The oil damper of a prosthetic knee swings on a pin at its lower end, held in the two walls of the knee's frame. Distances are from the mid-plane, the same to both sides.

- Frame walls: from 23 to 28 mm, with 10 mm reamed holes.
- Damper: two PTFE-lined bushes, 10 mm in bore, from 5.85 to 22.85 mm. They run dry and swing about 10°.
- A Ø14 cap covers each hole from outside. It is held by a countersunk M4 screw that reaches 9 mm past the cap into the pin. The caps must bear on the frame and not on the pin.
- Load: 5.4 kN square to the pin, shared by both bushes, many times a day.
- Rain and sweat get in.
- The pin must come out sideways for service. Quantity: 200 a year.

Bending decides the steel. Each bush passes 2.7 kN, centred about 11 mm from the middle of the wall: 2.7 kN × 11 mm / 97 mm³ gives about 310 MPa at the surface. The stress is just as high in the middle of the pin, between the bushes. Annealed stainless 420 yields at about 345 MPa, too near for a load that comes many times a day. The pin is therefore made of 420 bar, hardened right through and tempered at about 200 °C to some 50 HRC. It then yields above 1300 MPa and resists wear. Hardening also gives 420 its best resistance to sweat, but salt can still pit it, so look for pits whenever the pin is out.

The pin is ground to Ø9.97 over its whole length, so it slides out to either side once a cap is off.

At 55.8 mm it is 0.2 mm shorter than the frame is wide. The caps therefore land on the frame, as asked.

Both ends are tapped M4, 11 mm deep, for screws that reach in 9 mm. The threads are cut before the pin is hardened, and it is ground afterwards. Small chamfers lead the pin through the bushes without scraping their lining.

The part in CadQuery (millimetres):

```python
"""Pivot pin."""

import math
import cadquery as cq

SIDES = (1, -1)  # the pin's two ends, at +z and -z
PITCH = {2.5: 0.45, 3: 0.5, 4: 0.7, 5: 0.8, 6: 1, 8: 1.25}
POINT = math.tan(math.radians(20))
PLAY = 0.03
PIVOT_D = 10
FRAME_HALF = 28
PIVOT_PIN_HALF = FRAME_HALF - 0.1


def pin_out(d, half):
    return [(d / 2 - 0.4, -half), ((d - PLAY) / 2, 0.5 - half), ((d - PLAY) / 2, half - 0.5), (d / 2 - 0.4, half)]


def pilot_of(d, depth):
    """Diameter and full depth of the drill that goes first."""
    return round(d - PITCH[d], 2), depth + 2 * PITCH[d]


def tapped_hole(d, depth, lead, half, s):
    r, (pilot, drilled) = d / 2, pilot_of(d, depth)
    wall = [
        (0, 0),
        (r + lead, 0),
        (r, lead),
        (r, depth),
        (pilot / 2, depth),
        (pilot / 2, drilled),
        (0, drilled + pilot / 2 * POINT),
    ]
    return (
        cq.Workplane("XZ")
        .polyline([(x, s * (half - z)) for x, z in wall])
        .close()
        .revolve(360, (0, 0), (0, 1))
    )


out = pin_out(PIVOT_D, PIVOT_PIN_HALF)

piece = (
    cq.Workplane("XZ")
    .polyline([(0, -PIVOT_PIN_HALF), *out, (0, PIVOT_PIN_HALF)])
    .close()
    .revolve(360, (0, 0), (0, 1))
)
for s in SIDES:
    piece = piece.cut(tapped_hole(4, 11, 0.3, PIVOT_PIN_HALF, s))

result = piece
```
